The spindle joins a worm wheel and brake to the cradle they tilt. z runs along its axis from the wheel's middle towards the cradle.

- Wheel: bore 59.98, rests at z 9; ten M5 screws and two 5 mm pins on 70.
- Bearing inner ring: bore 80, z 32 to 54, ten M5 threads on 97.
- Cradle: face z 70, bore 60 x 3.5 deep; six M8 threads on 36, two 8 mm pins on 76, three M6 screws on 97 coming from the cradle. The M8 screws must be tightened from the far end.
- Lip seals: 110 at z 56.5 to 64.5, 60 at z -72 to -64. A pressed-on ring covers the second; the housing ends at -77.5.
- Brake discs, bore 60.4, hang on the wheel.

Worst case: 300 N m clamped, 3.0 kN across the bearing. 30 rpm, oil inside, coolant at both ends. 300 a year.

Access to the M8 screws shapes this part. Their heads reach out to 36 + 13 = 49 mm, so the spindle is hollow with a 52 mm bore, closed at the cradle end by a 16 mm wall that the screws clamp. A 20 mm hole stays open in its middle.

All diameters share one axis, so it is turned from 42CrMo4, nitrided for the seal lips and ground on its seats. It is 150.5 mm long.

The 59.96 mm tail keeps a 4 mm wall. That suffices, because the brake acts on the wheel and its torque enters at the shoulder at z 9. From there the section is 80 mm over 52 mm, and 300 N m gives only 3.6 MPa of shear.

The 110 mm flange bolts to the bearing ring, with M5 heads 0.5 mm below the cradle's face. The three M6 threads lie midway between them. A 3 mm spigot centres the cradle.

CAD program (build123d, mm):

```python
"""Tilt spindle."""

from collections import namedtuple
from types import SimpleNamespace
from build123d import *

X = Vector(1, 0, 0)
Y = Vector(0, 1, 0)
FLIP = Rot(180, 0, 0)
ABOVE, BELOW = (Align.CENTER, Align.CENTER, Align.MIN), (Align.CENTER, Align.CENTER, Align.MAX)
PITCH = {3: 0.5, 4: 0.7, 5: 0.8, 6: 1, 8: 1.25, 10: 1.5, 12: 1.75}
CLEAR = {3: 3.4, 4: 4.5, 5: 5.5, 6: 6.6, 8: 9, 10: 11, 12: 13.5}
HEAD = {3: 5.5, 4: 7, 5: 8.5, 6: 10, 8: 13, 10: 16, 12: 18}
G18, G14, G12, G34 = 9.728, 13.157, 20.955, 26.441  # pipe threads G1/8, G1/4, G1/2, G3/4
PITCH |= {G18: 0.907, G14: 1.337, G12: 1.814, G34: 1.814}
FIT = 0.04
PIN = (5, 16)
WHEEL_X = 77.5
POSE = 45
HOUSING_W = 138
MOTOR_PLATE_Y = 130
MODULE = 2.5
WORM_D = 30
WHEEL_W = 18
GEAR_MODULE = 1.25
GEAR_TEETH = 60
SHELF = 32
NOSE_T = 16
NOSE_BORE = 20
SPIGOT_H = 3
FLOOR = -60
SPRINGS = 12
Holes = namedtuple("Holes", "kind places d depth pitch", defaults=[0])


def level(z):
    return Pos(0, 0, z)


def turn(angle):
    return Rot(0, 0, angle)


def ring(on, circle, count, start=0):
    return [on * turn(start + 360 * k / count) * Pos(circle / 2, 0) for k in range(count)]


def lifted(places, by, flip=False):
    return [p * level(by) * (FLIP if flip else Pos()) for p in places]


def drilled(places, d, depth):
    return Holes("drill", places, d, depth)


def reamed(places, d, depth):
    return Holes("ream", places, d, depth)


def gripping(places, d, depth):
    """Reamed under size, for a dowel that is pressed into steel."""
    return reamed(places, round(0.998 * d, 2), depth)


def bored(places, d, depth):
    return Holes("bore", places, d, depth)


def tapped(places, d, depth, pitch=None):
    return Holes("tap", places, d, depth, pitch or PITCH[d])


def counterbored(places, m, depth, sunk):
    return drilled(places, CLEAR[m], depth), bored(places, HEAD[m] + 1, sunk)


def tap_drill(h):
    """Diameter and depth of the hole under a thread."""
    return round((h.d - h.pitch) * 20) / 20, h.depth + 2 * h.pitch


def cut(holes):
    for h in holes:
        with Locations(h.places):
            Cylinder(h.d / 2, h.depth, align=BELOW, mode=Mode.SUBTRACT)
            if h.kind == "tap":
                core, depth = tap_drill(h)
                Cylinder(core / 2, depth, align=BELOW, mode=Mode.SUBTRACT)
            if h.kind == "chamfer":
                Cone(h.d / 2, h.d / 2 + h.depth, h.depth, align=BELOW, mode=Mode.SUBTRACT)
        if h.kind == "gallery":
            with Locations(lifted(h.places, -h.depth, flip=True)):
                Cone(h.d / 2, 0, 0.3 * h.d, align=ABOVE, mode=Mode.SUBTRACT)


def turned(*points):
    """Revolves the outline (r, z) about z; a third number chamfers that corner."""
    with BuildSketch() as outline:
        Polygon([p[:2] for p in points])
        for r, z, size in (p for p in points if len(p) == 3):
            chamfer(outline.vertices().sort_by_distance((r, z, 0))[0], size)
    revolve(Plane.XZ * outline.sketch, Axis.Z)


def drive(**sizes):
    """One axis: its sizes, and the places that follow from them."""
    a = SimpleNamespace(**sizes)
    a.top = SHELF + a.bearing[2] + NOSE_T
    a.end = FLOOR - a.cover_t
    a.worm = Plane((0, -(MODULE * a.teeth + WORM_D) / 2, 0), x_dir=Y, z_dir=X).location
    a.thrust = a.worm * level(a.shoulder) * (FLIP if a.shoulder < 0 else Pos())
    a.motor_axis = a.worm * turn(a.motor_angle) * Pos(GEAR_MODULE * (GEAR_TEETH + a.pinion) / 2, 0)
    a.motor = a.motor_axis * level(a.motor_at)
    a.worm_phase = turn(-a.pose * a.teeth)
    a.pinion_phase = turn(180 + (180 + (a.motor_angle + a.pose * a.teeth) * GEAR_TEETH) / a.pinion)
    a.outer_screws = ring(level(SHELF), a.outer_pcd, a.bolts, a.bolt_start)
    a.inner_screws = ring(level(a.top), a.inner_pcd, a.bolts, a.bolt_start)
    a.wheel_screws = ring(Pos(), a.wheel_pcd, a.bolts)
    a.wheel_pins = ring(level(WHEEL_W / 2), a.wheel_pcd, 2, 180 / a.bolts)
    a.retainer_screws = ring(Pos(), a.retainer - 10, 6, 15)
    a.cover_screws = ring(FLIP, a.cover_pcd, 8, 22.5)
    a.motor_screws = ring(a.motor, a.motor_pcd, 4, 45)
    a.plate_screws = ring(Pos(), a.barrel - 13, 4, a.plate_start)
    a.springs = [place for angle in (35, 45, 55) for place in ring(Pos(), a.barrel - 13, SPRINGS // 3, a.plate_start + angle)]
    return a


TILT = drive(teeth=48, pinion=32, pose=POSE, bearing=(80, 165, 22), race=124, inner_pcd=97, outer_pcd=148, bolts=10, bolt_start=0, nose=110, land=108, spigot=60,
             face=HOUSING_W - WHEEL_X, retainer=186, tail=60, bore=52, tail_seal=(60, 75, 8), wheel_pcd=70, throat=128, barrel=162, piston=152, hub=70, plate_start=45,
             cover=187, cover_t=WHEEL_X + FLOOR, cover_pcd=175, shoulder=-54.5, needle_at=56, gear_at=92,
             motor_angle=0, motor_at=MOTOR_PLATE_Y, motor_w=80, motor_l=153, motor_flange=8, motor_pcd=90, motor_m=6, motor_spigot=70, shaft=19, shaft_l=35, keyway=2.8)
ROTARY = drive(teeth=36, pinion=24, pose=0, bearing=(55, 120, 15), race=85, inner_pcd=65, outer_pcd=105, bolts=8, bolt_start=22.5, nose=90, land=79, spigot=50,
               face=56, retainer=140, tail=35, bore=25, tail_seal=(35, 47, 7), wheel_pcd=45, throat=97, barrel=136, piston=124, hub=56, plate_start=0,
               cover=160, cover_t=11, cover_pcd=147, shoulder=36.5, needle_at=-54, gear_at=80,
               motor_angle=22.5, motor_at=115, motor_w=70, motor_l=180, motor_flange=7.5, motor_pcd=75, motor_m=5, motor_spigot=60, shaft=14, shaft_l=30, keyway=2.3)
NOSE_SCREWS, NOSE_DOWELS, LIP_SCREWS = ring(Pos(), 36, 6), ring(Pos(), 76, 2), ring(Pos(), TILT.inner_pcd, 10, 54)[:3]
FACE_SCREWS = ring(Pos(), 70, 4, 45)


def spindle_holes(a):
    nose = level(a.top)
    own = [tapped(nose * FACE_SCREWS, 8, 11.5)] if a is ROTARY else [drilled(lifted(NOSE_SCREWS, a.top + SPIGOT_H), CLEAR[8], NOSE_T), gripping(nose * NOSE_DOWELS, 8, 12.5), tapped(nose * LIP_SCREWS, 6, 10)]
    return [*counterbored(a.inner_screws, 5, NOSE_T, 5.5), tapped(lifted(turn(-90) * a.wheel_screws, WHEEL_W / 2, flip=True), 5, 12),
            gripping(lifted(turn(-90) * a.wheel_pins, 0, flip=True), PIN[0], 9), *own]


a = TILT

tail, seat, shoulder, end = (a.tail - FIT) / 2, a.bearing[0] / 2, a.top - NOSE_T, a.top + SPIGOT_H
inside = [(a.bore / 2, end, 0.5)] if a is ROTARY else [(NOSE_BORE / 2, end), (NOSE_BORE / 2, end - NOSE_T), (a.bore / 2, end - NOSE_T)]
with BuildPart() as spindle:
    turned((a.bore / 2, a.end, 0.5), (tail, a.end, 0.8), (tail, WHEEL_W / 2), (seat, WHEEL_W / 2, 0.5), (seat, shoulder), (a.land / 2, shoulder), (a.land / 2, shoulder + 1), (a.nose / 2, shoulder + 1),
           (a.nose / 2, a.top, 0.8), ((a.spigot - FIT) / 2, a.top), ((a.spigot - FIT) / 2, end, 0.5), *inside)
    cut(spindle_holes(a))

result = spindle.part
```
